The lower link of a hanging SCARA robot carries the tool shaft's lift and roll drives. Lengths are from the elbow axis.

- Elbow, above: 56 mm spigot 5 mm long, sixteen M5 threads on 71 mm, 4 mm dowel 46 mm off the axis.
- Quill housing, below, at 385 mm: 62 mm spigot, four M5 threads on 74 mm. Its face is 68 mm under the elbow's.
- Roll pulley, inside above the housing: 98 mm across, fitted from above.
- Idler, inside at 197.7 mm: wheel 102 mm across, from 1 mm above the floor. It slides 5 mm lengthwise on an axle with four M4 threads on 34 mm and an 8 mm wide tongue.
- Roll motor, hung below at 291.1 mm: 32 mm pulley, moving 5 mm; its plate has M4 screws at 36 × 74 mm.
- Lift deck, on top: M4 screws at 76 × 89 mm, centred at 314 mm.
- Lift motor, on top at 232.5 mm: 41 mm pulley that reaches down into the arm, moving 5 mm; its plate has M4 screws at 40 × 90 mm.

Tilt at the elbow reaches 219 N m. We build 150 a year.

Two belt stages run inside, so the arm is a tube: extruded 6063-T6, sawn to 510 mm, then milled from above and below.

The idler's wheel sets the width. Outside, the section is 113 mm at the edges and 121 mm at the belly. With 4.5 mm sides, the wheel passes along the floor with about 2 mm each side. Floor and top are 8 mm, enough for the M4 threads of deck and motor plates.

The elbow's screws go up from inside, through an 84 mm window under the joint; a hatch closes it.

The top is open from the quill to 200 mm, 80 mm wide, with a 100 mm circle at the quill through which the roll pulley drops in. In the floor, an 8.1 mm slot keeps the idler's tongue straight while slotted screw holes let it slide. The roll motor's pulley comes up through a 38 mm hole, which allows for its 5 mm of travel.

The part in build123d (millimetres):

```python
"""Outer arm. Origin: the elbow axis, at the arm's underside. The quill lies toward -x, so lengths from the elbow toward it are negative here."""

import math
from collections import namedtuple
from build123d import *

PITCH = {3: 0.5, 4: 0.7, 5: 0.8, 6: 1.0}
CLEARANCE = {3: 3.4, 4: 4.5, 5: 5.5, 6: 6.6}
COUNTERBORE = {3: 6.5, 4: 7.5, 5: 10}
THREAD_DEPTH = {3: 9, 4: 12, 5: 14, 6: 15}
SUNK_HEAD = 6.8  # countersink for ISO 10642 M3
LEAD_IN = 0.5
WASHER_ROOM, WASHER_SINK = 9.5, 3.2  # sinks an M4 button head with its washer
EARTH_PAD, EARTH_SINK = 11, 0.3  # bare spot faces, masked from the paint
SLOT_TRAVEL = 5  # belt tensioning
DOWEL_D = 4
UP, DOWN = 1, -1
ON_FLOOR = (Align.CENTER, Align.CENTER, Align.MIN)
HANGING = (Align.CENTER, Align.CENTER, Align.MAX)
CENTRE = [(0, 0)]


def ring(diameter, count, start=0):
    """Points on a bolt circle."""
    turns = [math.radians(start + 360 * k / count) for k in range(count)]
    return [(diameter / 2 * math.cos(t), diameter / 2 * math.sin(t)) for t in turns]


def corners(length, width):
    """The corners of a centred rectangle."""
    return [(i * length / 2, j * width / 2) for i, j in ((1, 1), (-1, 1), (-1, -1), (1, -1))]


def shifted(points, x, y=0):
    return [(u + x, v + y) for u, v in points]


REACH, INNER_LINK = 700, 315
OUTER_LINK = REACH - INNER_LINK
ZERO_PIN = 6
ZERO_AT = (60, 45)
BELT_PITCH = 5


class Belt(namedtuple("Belt", "driver driven length width")):
    @property
    def centres(self):
        """The centre distance at which this stock length is taut."""
        free = self.length - (self.driver + self.driven) * BELT_PITCH / 2
        step = (self.driven - self.driver) * BELT_PITCH / math.pi
        return round((free + math.sqrt(free**2 - 2 * step**2)) / 4, 1)

    @property
    def face(self):
        return self.width + 2


LIFT_BELT = Belt(24, 24, 325, 9)
IDLER_BELT = Belt(18, 62, 400, 9)
ROLL_BELT = Belt(20, 60, 580, 20)
Motor = namedtuple("Motor", "square pilot bolt_circle screw flange shaft shaft_length key key_top length")
SMALL_MOTOR = Motor(60, 50, 70, 5, 7.5, 14, 30, 5, 9, 92)  # 400 W, 60 mm servo flange
PLUG_MOUTH = 7
JOINT_CIRCLE = 71
ARM_PILOT = 56
OUTER_EARTH_AT = (41, 20)
EARTH_NOTCH = 13
Clamp = namedtuple("Clamp", "bore reach")  # reach: from the bundle's middle to the screw
ELBOW_CLAMP = Clamp(16, 17)
CLAMP_WALL = 3


def clamp_height(clamp):
    """From the face that a clamp is screwed to, to the middle of its bundle."""
    return clamp.bore / 2 + CLAMP_WALL


CLAMP_FACE = clamp_height(ELBOW_CLAMP)
STAY_X = -70
STAY_BOLTS = [(-15, -9), (-15, 9)]
STAY_PLACE = Pos(STAY_X, CLAMP_FACE, 0) * Rot(0, 0, -90)
SPACER_BOLTS, SPACER_DOWEL = ring(JOINT_CIRCLE, 16), [(46, 0)]
Arm = namedtuple("Arm", "front back width belly height")
OUTER_ARM = Arm(-442, 68, 113, 121, 68)
ARM_WALL, ARM_SIDE, ARM_INSIDE_CORNER, ARM_STOCK = 8, 4.5, 4, 0.5
ARM_CORNER = 2
CAP_INSET = (3.5, 4)
HATCH, HATCH_T, HATCH_CORNER, HATCH_PLAY, HATCH_WINDOW = 96, 3.04, 10, 0.5, 84
HATCH_BOLTS = corners(78, 78)
WINDOW_WIDTH, WINDOW_CORNER = 82, 8


def cap_bolts(arm):
    return shifted(corners(arm.width - 2 * CAP_INSET[0], arm.height - 2 * CAP_INSET[1]), 0, arm.height / 2)


QUILL_X = -OUTER_LINK
IDLER_X = QUILL_X + ROLL_BELT.centres
ROLL_MOTOR_X = IDLER_X - IDLER_BELT.centres
SCREW_OFFSET = 50  # ball screw behind the quill
SCREW_X = QUILL_X + SCREW_OFFSET
LIFT_MOTOR_X = SCREW_X + LIFT_BELT.centres
PULLEY_WINDOW, WINDOW_END, ROLL_WINDOW = 100, -200, 38
LEAD_SLOT = (24, 16)
LEAD_Y = SMALL_MOTOR.square / 2 + PLUG_MOUTH
BUSH_ROOM = 1.5
GUARD_PLACE = Pos(-305, 39.5, 28) * Rot(0, 0, -7.5)
GUARD_EARS = [(40, 11), (111, 20)]
ROLL_PLATE_BOLTS = corners(36, 74)
POD_BOLTS = corners(72, 92)
AXLE_BOLTS = ring(34, 4, 45)
TONGUE_D = 16
TONGUE_WIDTH = 8
TONGUE_PLAY = 0.1
HOUSING_PILOT = 62
HOUSING_BOLTS = ring(74, 4, 45)
DECK_BOLTS = shifted(corners(76, 89), 21)
LIFT_PLATE_BOLTS = corners(40, 90)
COVER_BOLTS = [(x, side * y) for x, y in ((-38, 47), (196, 25)) for side in (-1, 1)]


def spots(points, z, way=UP):
    """Places on a level face that looks up or down."""
    return [Pos(x, y, z) * Rot(0 if way == UP else 180, 0, 0) for x, y in points]


def end_spots(points, x, way):
    """Places (y, z) on a face that looks along +x or -x."""
    return [Pos(x, y, z) * Rot(0, 90 * way, 0) for y, z in points]


def holes(places, diameter, depth):
    with Locations(*places):
        Cylinder(diameter / 2, depth, align=HANGING, mode=Mode.SUBTRACT)


def cones(places, diameter, depth, angle):
    with Locations(*[place * Pos(0, 0, -depth) for place in places]):
        Cone(0, diameter / 2, diameter / 2 / math.tan(math.radians(angle / 2)), align=HANGING, mode=Mode.SUBTRACT)


def counterbored(places, size, depth, sink=None):
    holes(places, CLEARANCE[size], depth)
    holes(places, COUNTERBORE[size], sink or size + 0.5)


def countersunk(places, depth):
    holes(places, CLEARANCE[3], depth)
    cones(places, SUNK_HEAD, 0, 90)


def tapped(places, size):
    """Blind threads, drilled three pitches deeper."""
    core, drilled = size - PITCH[size], THREAD_DEPTH[size] + 3 * PITCH[size]
    holes(places, core, drilled)
    cones(places, core, drilled, 118)
    holes(places, size, THREAD_DEPTH[size])


def seat(place, diameter, depth):
    """A pilot bore with its lead-in."""
    holes([place], diameter, depth)
    with Locations(place):
        Cone(diameter / 2 - LEAD_IN, diameter / 2 + LEAD_IN, 2 * LEAD_IN, align=HANGING, mode=Mode.SUBTRACT)


def rounded(length, width, radius, x=0, y=0, z=0):
    with BuildSketch(Plane.XY.offset(z)) as outline:
        with Locations((x, y)):
            RectangleRounded(length, width, radius) if radius else Rectangle(length, width)
    return outline.sketch


def slots(points, width, z=0, travel=SLOT_TRAVEL):
    with BuildSketch(Plane.XY.offset(z)) as outline:
        with Locations(*points):
            SlotCenterToCenter(travel, width)
    return outline.sketch


def barrel(arm, side, flat, radius):
    """An arm's bellied outline, drawn in by side at the flanks and by flat above and below."""
    bulge = (arm.belly - arm.width) / 2
    flank = (arm.height**2 / 4 + bulge**2) / (2 * bulge)
    middle, belly = arm.height / 2, arm.belly / 2 - side
    edge = arm.belly / 2 - flank + math.sqrt((flank - side) ** 2 - (middle - flat) ** 2)
    with BuildSketch() as outline:
        with BuildLine():
            for way in (1, -1):
                ThreePointArc((way * edge, flat), (way * belly, middle), (way * edge, arm.height - flat))
            for z in (flat, arm.height - flat):
                Line((-edge, z), (edge, z))
        make_face()
        fillet(outline.vertices(), radius)
    return outline.sketch


def arm_profile(arm):
    """The extruded section, with stock on its top and underside."""
    outside, inside = barrel(arm, 0, -ARM_STOCK, ARM_CORNER), barrel(arm, ARM_SIDE, ARM_WALL, ARM_INSIDE_CORNER)
    with BuildSketch() as profile:
        add(outside)
        add(inside, mode=Mode.SUBTRACT)
    return profile.sketch


def hatch_recess():
    return rounded(HATCH + 2 * HATCH_PLAY, HATCH + 2 * HATCH_PLAY, HATCH_CORNER + HATCH_PLAY)


def plan_of(frame, points):
    """Points of a placed piece, seen from above in its arm."""
    return [tuple((frame * Pos(*point)).position)[:2] for point in points]


STAY_SCREWS = plan_of(STAY_PLACE, STAY_BOLTS)


def arm_tube(arm, bolts, screw, dowel):
    """The faced tube, the threads for its caps, the joint it hangs from, the hatch under that and the stay beside it."""
    profile = Plane.YZ.offset(arm.front) * arm_profile(arm)
    with BuildPart() as tube:
        extrude(profile, arm.back - arm.front, dir=(1, 0, 0))
        Box(2 * REACH, 2 * arm.belly, arm.height, align=ON_FLOOR, mode=Mode.INTERSECT)
        tapped(end_spots(cap_bolts(arm), arm.front, -1) + end_spots(cap_bolts(arm), arm.back, 1), 3)
        seat(Pos(0, 0, arm.height), ARM_PILOT, ARM_WALL)
        holes(spots(bolts, arm.height), CLEARANCE[screw], ARM_WALL)
        holes(spots(dowel, arm.height), DOWEL_D, ARM_WALL)
        extrude(hatch_recess(), HATCH_T, mode=Mode.SUBTRACT)
        holes(spots(CENTRE, ARM_WALL), HATCH_WINDOW, ARM_WALL)
        holes(spots(HATCH_BOLTS, ARM_WALL), 3, ARM_WALL)
        counterbored(spots(STAY_SCREWS, 0, DOWN), 4, ARM_WALL)
        holes(spots([ZERO_AT], arm.height), ZERO_PIN, ARM_WALL)
        holes(spots([ZERO_AT], ARM_WALL), CLEARANCE[ZERO_PIN], ARM_WALL)
    return tube.part


def belt_window():
    return rounded(WINDOW_END - QUILL_X, WINDOW_WIDTH - 2, WINDOW_CORNER, (QUILL_X + WINDOW_END) / 2, z=OUTER_ARM.height)


def lead_slot(x=0, wider=0):
    return slots([(x, LEAD_Y)], LEAD_SLOT[1] + 2 * wider, travel=LEAD_SLOT[0] - LEAD_SLOT[1])


def lead_bay():
    """Room for the lift motor's cable bush, wherever the belt is tight."""
    return slots([(LIFT_MOTOR_X, LEAD_Y)], LEAD_SLOT[1] + 2 * BUSH_ROOM, OUTER_ARM.height, LEAD_SLOT[0] - LEAD_SLOT[1] + SLOT_TRAVEL)


def tongue_slot():
    return slots([(IDLER_X, 0)], TONGUE_WIDTH + TONGUE_PLAY, travel=TONGUE_D + SLOT_TRAVEL)


OUTER_TOP_M4 = shifted(DECK_BOLTS, SCREW_X) + shifted(LIFT_PLATE_BOLTS, LIFT_MOTOR_X) + shifted(COVER_BOLTS, QUILL_X) + [OUTER_EARTH_AT]
OUTER_FLOOR_M4 = shifted(POD_BOLTS + ROLL_PLATE_BOLTS, ROLL_MOTOR_X)
OUTER_AXLE_SLOTS = shifted(AXLE_BOLTS, IDLER_X)
GUARD_SCREWS = spots(plan_of(GUARD_PLACE, GUARD_EARS), OUTER_ARM.height)
OUTER_EARTH = spots([OUTER_EARTH_AT], OUTER_ARM.height - ARM_WALL, DOWN)

tube, top = arm_tube(OUTER_ARM, SPACER_BOLTS, 5, SPACER_DOWEL), OUTER_ARM.height
with BuildPart() as arm:
    add(tube)
    extrude(belt_window(), -ARM_WALL, mode=Mode.SUBTRACT)
    extrude(lead_bay(), -ARM_WALL, mode=Mode.SUBTRACT)
    holes(spots([(QUILL_X, 0)], top), PULLEY_WINDOW, ARM_WALL)
    holes(spots(OUTER_TOP_M4, top), 4, ARM_WALL)
    countersunk(GUARD_SCREWS, ARM_WALL)
    seat(spots([(QUILL_X, 0)], 0, DOWN)[0], HOUSING_PILOT, ARM_WALL)
    holes(spots(shifted(HOUSING_BOLTS, QUILL_X), ARM_WALL), CLEARANCE[5], ARM_WALL)
    holes(spots([(ROLL_MOTOR_X, 0)], ARM_WALL), ROLL_WINDOW, ARM_WALL)
    extrude(lead_slot(ROLL_MOTOR_X), ARM_WALL, mode=Mode.SUBTRACT)
    extrude(tongue_slot(), ARM_WALL, mode=Mode.SUBTRACT)
    extrude(slots(OUTER_AXLE_SLOTS, CLEARANCE[4]), ARM_WALL, mode=Mode.SUBTRACT)
    extrude(slots(OUTER_AXLE_SLOTS, WASHER_ROOM), WASHER_SINK, mode=Mode.SUBTRACT)
    holes(spots(OUTER_FLOOR_M4, ARM_WALL), 4, ARM_WALL)
    holes(spots([OUTER_EARTH_AT], ARM_WALL), EARTH_NOTCH, ARM_WALL)
    holes(OUTER_EARTH, EARTH_PAD, EARTH_SINK)

result = arm.part
```
